A 2.6 kg battery pack, 260 mm long, is held down in a robotic mower by a metal strap 40 mm wide that crosses its top lengthwise, with a gap of 3.5 mm between strap and pack. Something must fill that gap near each end, 108 mm from the middle, so that the pack neither rattles nor gets scratched when rough ground throws it up with a net 50 N. The place is dry and closed, and 600 pieces are needed a year.

The gap varies with the pack's height and the strap's bends, so the filler has to be springy. Foam sheet 5 mm thick, squeezed to 3.5 mm, is compressed by 30%. That leaves 1.5 mm to follow tolerances and still press.

Each pad is 30 x 40 mm: as wide as the strap, so its edges line up when it is glued on, and long enough to keep the pressure low. Two pads give 2,400 mm², so 50 N means about 0.02 MPa. The foam's grade must push back at least that hard at 30% squeeze.

A steel-rule die cuts the pads from sheet in one stroke, and such a die is cheap enough for a few hundred pieces. The corners are rounded by 3 mm so that they don't peel.

CAD program (CadQuery, mm):

```python
"""Battery pad. Drawn as it is cut, 5 thick; the strap squeezes it to 3.5."""

import cadquery as cq

STRAP_W = 40
PAD_L = 30
PAD_FREE = 5

result = (
    cq.Workplane("XY")
    .rect(PAD_L, STRAP_W)
    .extrude(PAD_FREE)
    .edges("|Z")
    .fillet(3)
)
```
